This is the wrist body of a palletizing robot, 3 m out on the arm; 400 a year. Measure from the wrist's pivot axis and the arm's middle plane. The forearm's nose is 144 mm wide. A pin with a 60 mm shank enters it from each side, and its flange, with eight M8 screws on an 84 mm circle, lies on a 3 mm shim, which seats 115 mm from the middle plane; shim, flange and grease nipple stand 27 mm high. A reducer with an upright axis 255 mm forward carries 160 kg; its 222 mm case lies 195 to 209 mm below the pivot. The gear case on it is 221 mm round that axis and 176 mm round the motor's, 88 mm further forward, and bears upward at 135 mm below the pivot, with six M10 screws on a 204 mm circle. The motor, 130 mm square, stands on top. At 505 mm forward, 285 mm up and 97 mm to the right, a levelling link pushes with 10 kN; its two 80 mm bearings lie between 114 and 182 mm. A bracket for the valves seats on the right, 144 mm from the middle plane, with one M8 screw 400 mm forward and 140 mm down and one 405 mm forward and 280 mm up. A clamp for the wrist's cables seats on the left frame's inner face, 215 mm forward at the pivot's height, with two M5 screws 40 mm apart.

Everything here hangs at the arm's far end, so the housing is aluminium. A sand casting in A356 joins its three interfaces in one piece, with one core for the space between its sides.

Two side frames, 228 mm apart, straddle the forearm's nose and the motor, which leaves 49 mm on each side of the motor for cables. A deck joins them; 20 mm of it remain above the gear case, and the six M10 threads go through. Below it a skirt surrounds the gearing. Its 222 mm H7 bore, 30 mm deep, centres the reducer by its case.

Only the right frame rises to the link's bearings. It is a triangle round a large window, and a slanting leg from the deck braces its top against bending sideways, since the link's force acts 30 mm to one side of the frame's middle. The left frame stays a low rail.

The pins' flanges seat in round recesses, 180 mm across and 29 mm deep, so flat covers can close them.

The model, in CadQuery:

```python
"""Wrist housing, drawn from the wrist's pivot axis and the arm's middle plane: X runs forward, Y up and Z to the right."""

import math
import cadquery as cq

FRONT_CRANK = (505, 285)
TOOL_OUT, TOOL_DROP = 255, 257
DRAFT, POCKET_DRAFT, STOCK, PILOT = 1.5, 2, 4, 6.75
ROUGH_BREAK = 1
RIM = 3
POINT = 0.5 / math.tan(math.radians(59))  # length of a drill's point, in diameters
PITCH = {3: 0.5, 4: 0.7, 5: 0.8, 6: 1, 8: 1.25, 10: 1.5, 12: 1.75, 16: 2, 20: 2.5, 24: 3}
TOOL_MODULE = 2
TOOL_TEETH = (62, 26)
TOOL_CASE = 222
TOOL_RING = 204
TOOL_SEAT = 122
TOOL_CENTRES = TOOL_MODULE * sum(TOOL_TEETH) / 2
PIVOT_BEARING = (50, 80, 20)  # 32010 X
SEAL_ROOM = 8
PIVOT_DEPTH = PIVOT_BEARING[2] + SEAL_ROOM
SEAT_GRIP = 0.05
PIVOT_SHOULDER = 72
PIN_SHANK = 60
PIN_CIRCLE = 84
STUB_REACH = 43
NOSE_HALF = 72
FRAME_Z = (114, 144)
WRIST_HORN_Z = (114, 182)
LINE_CLAMP_SCREWS = [(0, -20), (0, 20)]
CENTRE = [(0, 0)]


def polar(r, degrees, x=0.0, y=0.0):
    return x + r * math.cos(math.radians(degrees)), y + r * math.sin(math.radians(degrees))


def ring(circle, count, start=0.0):
    """Points evenly spaced on a bolt circle."""
    return [polar(circle / 2, start + 360 * k / count) for k in range(count)]


def top(z, x=0.0, y=0.0):
    """A face that looks along +Z."""
    return cq.Plane(origin=(x, y, z), xDir=(1, 0, 0), normal=(0, 0, 1))


def under(z, x=0.0, y=0.0):
    """A face that looks along -Z."""
    return cq.Plane(origin=(x, y, z), xDir=(1, 0, 0), normal=(0, 0, -1))


def facing(way, x, y, z):
    """A face that looks along X or Y."""
    return cq.Plane(origin=(x, y, z), xDir=(0, 1, 0) if way[0] else (1, 0, 0), normal=way)


def radial(r, degrees, z, x=0.0, y=0.0):
    """A face that looks away from an axis along Z."""
    return cq.Plane(origin=(*polar(r, degrees, x, y), z), xDir=(0, 0, 1), normal=(*polar(1, degrees), 0))


def raised(on, by):
    """The face on, moved along its normal."""
    return cq.Plane(origin=on.origin + on.zDir * by, xDir=on.xDir, normal=on.zDir)


def corners(points):
    """The rolls of a belt for a polygon (x, y, corner radius) that runs anticlockwise."""
    rolls = []
    for before, (x, y, r), after in zip(points[-1:] + points[:-1], points, points[1:] + points[:1]):
        a, b = ((cq.Vector(*p[:2]) - cq.Vector(x, y)).normalized() for p in (before, after))
        centre = cq.Vector(x, y) + (a + b).normalized() * (r / math.sin(math.acos(a.dot(b)) / 2))
        rolls.append((centre.x, centre.y, math.copysign(r, b.cross(a).z)))
    return rolls


def oblong(x0, y0, x1, y1, r):
    return corners([(x0, y0, r), (x1, y0, r), (x1, y1, r), (x0, y1, r)])


def run_normal(a, ra, b, rb):
    """The angle, in radians, at which a belt's straight run from roll a to roll b looks outward."""
    return math.atan2((b - a).y, (b - a).x) - math.acos((ra - rb) / (b - a).Length)


def belt(rolls, inset=0.0):
    """The wire of a belt laid anticlockwise round rolls (x, y, r); a negative r presses it in from outside."""
    rolls = [(cq.Vector(x, y), r - inset) for x, y, r in rolls]
    if len(rolls) == 1:
        return cq.Wire.makeCircle(rolls[0][1], rolls[0][0], cq.Vector(0, 0, 1))
    runs, edges = [], []
    for (a, ra), (b, rb) in zip(rolls, rolls[1:] + rolls[:1]):
        turn = run_normal(a, ra, b, rb)
        out = cq.Vector(math.cos(turn), math.sin(turn))
        runs.append((a + out * ra, b + out * rb))
    for (start, end), (following, _) in zip(runs, runs[1:] + runs[:1]):
        edges += [cq.Edge.makeLine(start, end), cq.Edge.makeTangentArc(end, end - start, following)]
    return cq.Wire.assembleEdges(edges)


def slab(on, rolls, z0, z1, widest, edge=0.0, draft=DRAFT):
    """A cast body on a face, from z0 to z1, with draft both ways from z = widest and its far edges rounded."""
    slope = math.tan(math.radians(draft))
    levels = sorted({z0, widest, z1})
    outlines = [belt(rolls, abs(z - widest) * slope).moved(cq.Location((0, 0, z))) for z in levels]
    body = cq.Workplane(obj=cq.Solid.makeLoft(outlines, True))
    if edge:
        body = body.faces("|Z").filter(lambda f: abs(f.Center().z - widest) > 1e-4).edges().fillet(edge)
    return cq.Workplane(obj=body.val().moved(on.location))


def well(on, d, depth, edge=0.0):
    """The sand of a round pocket or hole that is cast into the face on."""
    return slab(on, [(0, 0, d / 2)], -depth, 0, 0, edge, draft=POCKET_DRAFT)


def opening(rolls, z0, z1, narrowest):
    """The sand of a window through a cast wall."""
    return slab(top(0), rolls, z0, z1, narrowest, draft=-POCKET_DRAFT)


def turned(on, section, at=CENTRE):
    """Cutters from a half section (diameter, z), turned about the normal of the face on."""
    cutter = (
        cq.Workplane("XZ")
        .polyline([(d / 2, z) for d, z in section])
        .close()
        .revolve(360, (0, 0, 0), (0, 1, 0))
        .val()
    )
    return [cutter.moved(on.location * cq.Location((x, y, 0))) for x, y in at]


def faced(on, d, at=CENTRE):
    """A round face, cut down to the plane on."""
    return turned(on, [(0, 0), (d, 0), (d, STOCK + 1), (0, STOCK + 1)], at)


def bore(on, d, depth, lead=0, at=CENTRE):
    """A round seat sunk into the plane on; lead: the chamfer at its mouth."""
    mouth = [(d, -lead), (d + 2 * lead + 1, 0.5)] if lead else [(d, 0.5)]
    return turned(on, [(0, -depth), (d, -depth), *mouth, (0, 0.5)], at)


def drilled(on, at, d, depth):
    """Holes of full diameter to depth, with the drill's point beyond."""
    return turned(on, [(0, -depth - POINT * d), (d, -depth), (d, 0.5), (0, 0.5)], at)


def tapped(on, at, d, depth):
    """Coarse metric threads to depth; the tap drill goes three pitches further."""
    drill, end = d - PITCH[d], depth + 3 * PITCH[d]
    return turned(on, [(0, -end - POINT * drill), (drill, -end), (drill, -depth), (d, -depth), (d, 0.5), (0, 0.5)], at)


def pad_edge(on, r, high):
    """A chamfer along the rim of a round cast pad that is faced so high above its widest line."""
    d = 2 * (r - high * math.tan(math.radians(DRAFT)))
    return turned(on, [(d - 2 * ROUGH_BREAK - 1, 0.5), (d + 1, -ROUGH_BREAK - 0.5), (d + 1, 0.5)])


def pivot_seats(x, y, z0, z1):
    """Seats for two tapered roller bearings, back to back, and their seals, with a shoulder between them."""
    seat = PIVOT_BEARING[1] - SEAT_GRIP
    return [
        *bore(top(z1, x, y), seat, PIVOT_DEPTH, lead=1),
        *bore(top(z1 - PIVOT_DEPTH, x, y), PIVOT_SHOULDER, z1 - z0 - PIVOT_DEPTH + 0.5),
        *bore(under(z0, x, y), seat, PIVOT_DEPTH, lead=1),
    ]


def grease_inlet(on, depth):
    """The thread for a nipple, and the way from it to the bearings."""
    return [*tapped(on, CENTRE, 8, 10), *drilled(on, CENTRE, 4, depth)]


def pin_seat(on, depth, count):
    """The bore and the threads for a flanged pin."""
    return [*bore(on, PIN_SHANK, depth, lead=1), *tapped(on, ring(PIN_CIRCLE, count), 8, 18)]


TOOL_CASE_HOLES = ring(TOOL_RING, 8, -22.5)
WRIST_R, WRIST_SKIRT, FRAME_MID = 125, 222, sum(FRAME_Z) / 2
WRIST_FOOT = facing((0, -1, 0), TOOL_OUT, -WRIST_SKIRT, 0)
WRIST_SEAT = facing((0, -1, 0), TOOL_OUT, TOOL_SEAT - TOOL_DROP, 0)
WRIST_FACES = (top(FRAME_Z[1]), under(-FRAME_Z[1]))
WRIST_RECESS = FRAME_Z[1] - NOSE_HALF - STUB_REACH
WRIST_COVER_SCREWS = ring(216, 3, 60)
BRACKET_SCREWS = [(400, -140), (405, 280)]
WRIST_NIPPLE = radial(55, 0, sum(WRIST_HORN_Z) / 2, *FRONT_CRANK)
WRIST_LINE_SEAT = cq.Plane(origin=(215, 0, -FRAME_Z[0]), xDir=(0, -1, 0), normal=(0, 0, 1))
WRIST_CHEEK = WRIST_R + 2
WRIST_PADS = [(top(WRIST_HORN_Z[1], *FRONT_CRANK), 55, 52), *((top(FRAME_Z[1], *at), 15, 8) for at in BRACKET_SCREWS)]  # face, radius, and depth of its root


def wrist_housing_casting():
    inner, outer = FRAME_Z[0], FRAME_Z[1] - STOCK
    # right frame: strut, horn and front leg round a window
    window = corners([(140, -105, 20), (395, -105, 20), (455, 200, 20), (405, 245, 20), (140, 135, 20)])
    casting = (
        slab(top(0), [(0, 0, WRIST_R), (130, -155, 25), (425, -150, 30), (*FRONT_CRANK, 58)], inner, outer, FRAME_MID, 6)
        .cut(opening(window, 100, 150, FRAME_MID))
        .faces("|Z")
        .edges(cq.selectors.BoxSelector((135, -110, 100), (460, 250, 150), boundingbox=True))
        .fillet(RIM)
    )
    for on, r, root in WRIST_PADS:
        casting = casting.union(slab(on, [(0, 0, r)], -root, STOCK, -root))
    casting = casting.cut(opening([(*FRONT_CRANK, 30)], 105, 190, FRAME_MID))

    # left rail, and the two cheeks round the forearm's nose
    rail = [(0, 0, WRIST_R), (130, -155, 25), (425, -150, 30), (430, -120, 25), (195, -35, -60)]
    casting = casting.union(slab(top(0), rail, -outer, -inner, -FRAME_MID, 6))
    x, y, _ = WRIST_LINE_SEAT.origin.toTuple()
    casting = casting.union(slab(top(0), oblong(x - 30, -125, x + 30, y + 18, 10), -outer, -inner, -FRAME_MID, 3))  # upstand for the lines' clamp
    for on in WRIST_FACES:
        casting = (
            casting.union(slab(on, [(0, 0, WRIST_CHEEK)], -50, STOCK, FRAME_MID - FRAME_Z[1], 4))
            .union(slab(on, [(0, 0, 60)], NOSE_HALF + 5 - FRAME_Z[1], -45, -45, 4))
            .cut(well(raised(on, 5), 170, WRIST_RECESS + 1, 4))
        )

    # deck, skirt and the slanting leg from the deck to the horn
    deck = belt(corners([(122, -176, 12), (452, -176, 25), (452, -115, 8), (100, -115, 8)]))
    casting = casting.union(
        cq.Workplane(obj=deck.moved(cq.Location((0, 0, -FRAME_MID)))).toPending().extrude(2 * FRAME_MID)
    )
    casting = casting.union(slab(WRIST_FOOT, [(0, 0, 125), (TOOL_CENTRES, 0, 103)], -55, 0, -55, 4))
    leg = belt(oblong(-18, -9, 18, 9, 6))
    ends = (facing((0, 1, 0), 432, -125, -108), facing((0, 1, 0), 505, 190, 124))
    casting = casting.union(cq.Workplane(obj=cq.Solid.makeLoft([leg.moved(end.location) for end in ends])))
    casting = casting.cut(slab(WRIST_FOOT, [(0, 0, 106)], -83, 1, 1, 4))
    for x, d in ((0, 120), (TOOL_CENTRES, 172)):
        casting = casting.cut(cq.Workplane(raised(WRIST_FOOT, -112)).center(x, 0).circle(d / 2).extrude(114))
    return casting


def machined(casting, cutters):
    """A casting with its machined features."""
    return cq.Workplane(obj=casting.val().cut(*cutters).clean())


WRIST_FEATURES = []
for on in WRIST_FACES:
    WRIST_FEATURES += [
        *faced(on, 256),  # cover face
        *bore(on, 180, WRIST_RECESS),  # pin recess
        *pin_seat(raised(on, -WRIST_RECESS), 40, 8),
        *tapped(on, WRIST_COVER_SCREWS, 6, 12),
        *pad_edge(on, WRIST_CHEEK, FRAME_Z[1] - FRAME_MID),
    ]
WRIST_FEATURES += [
    # bracket pads
    *faced(top(FRAME_Z[1]), 44, at=BRACKET_SCREWS),
    *tapped(top(FRAME_Z[1]), BRACKET_SCREWS, 8, 16),
    # horn
    *faced(top(WRIST_HORN_Z[1], *FRONT_CRANK), 124),
    *pivot_seats(*FRONT_CRANK, *WRIST_HORN_Z),
    *[cutter for pad in WRIST_PADS for cutter in pad_edge(*pad)],
    *grease_inlet(WRIST_NIPPLE, 20),
    # clamp screws
    *tapped(WRIST_LINE_SEAT, LINE_CLAMP_SCREWS, 5, 16),
    # room for the gear case
    *bore(WRIST_FOOT, 188, WRIST_SKIRT + TOOL_SEAT - TOOL_DROP, lead=ROUGH_BREAK, at=[(TOOL_CENTRES, 0)]),
    # reducer register, and room for the reducer
    *bore(WRIST_FOOT, TOOL_CASE, 30, lead=1),
    *bore(raised(WRIST_FOOT, -30), TOOL_CASE, WRIST_SKIRT + TOOL_SEAT - TOOL_DROP - 30),
    # ring screws
    *tapped(WRIST_SEAT, TOOL_CASE_HOLES[2:], 10, 23),
    # tooling holes, for the screws that hold a casting on the mill's table
    *drilled(top(FRAME_Z[1]), [(170, 170), (330, 245), (440, 20), (465, 120)], PILOT, FRAME_Z[1] - 108),
]

result = machined(wrist_housing_casting(), WRIST_FEATURES)
```
